A 2.4 GHz aerial lead, 1.1 mm thick, hangs from the belly of a fishing drone and needs a cover that protects it from stones, hands and salt water without blocking radio. The cover fits a round socket 7.0 mm across, whose axis leans 14 degrees from plumb; measured along that axis from the belly's skin, the socket is free for 5 mm upward, where a rubber seal begins, and the lead's tip hangs 36 mm below the skin. Flat ground lies 78 mm under the belly. The cover gets knocked sideways at landings and must not lever the socket out of the hull. One goes on each of 3,000 drones a year.

Sideways knocks decide the material. A stiff tube would pass the blow to its socket, so this one is moulded in TPU, which bends aside and springs back, and lets radio through.

It is 43 mm long: 5 mm in the socket, up to the seal, and 38 mm below the skin. The bore ends 36.4 mm down, just past the lead's tip, with 1.6 mm of material closing the end. That end is rounded by 1.8 mm so that it slides off stones.

Outside it grows from 6.3 mm at the tip to 7.2 mm near the top. This gives draft and a press fit of up to 0.2 mm in the socket, where adhesive holds it as well. The top edge is bevelled to enter.

The bore widens from 3.5 to 4.3 mm, so a long core pin draws out, and the wall stays close to 1.4 mm. The gate sits at the widest place, which the socket hides.

The model, in CadQuery:

```python
"""Aerial sleeve. Soft, so that it bends aside when it is knocked."""

import math
import cadquery as cq

AERIAL_D = 7
AERIAL_L = 38
AERIAL_SEAT = 5


def tan(degrees):
    return math.tan(math.radians(degrees))


r = AERIAL_D / 2 + 0.1
bore_r = 3.5 / 2
bore_z = 1.6 - AERIAL_L
far = bore_r + (AERIAL_SEAT - bore_z) * tan(0.55)

# half section (radius, z), with the drafted blind bore
profile = (
    cq.Sketch()
    .polygon([
        (0, -AERIAL_L),
        (r - 0.45, -AERIAL_L),
        (r, AERIAL_SEAT - 0.6),
        (r - 0.4, AERIAL_SEAT),
        (far, AERIAL_SEAT),
        (bore_r, bore_z),
        (0, bore_z),
        (0, -AERIAL_L),
    ])
    .vertices(cq.selectors.NearestToPointSelector((r - 0.45, -AERIAL_L, 0)))
    .fillet(1.8)
    .reset()
)

sleeve = cq.Workplane("XZ").placeSketch(profile).revolve(360, (0, 0, 0), (0, 1, 0))

result = sleeve
```
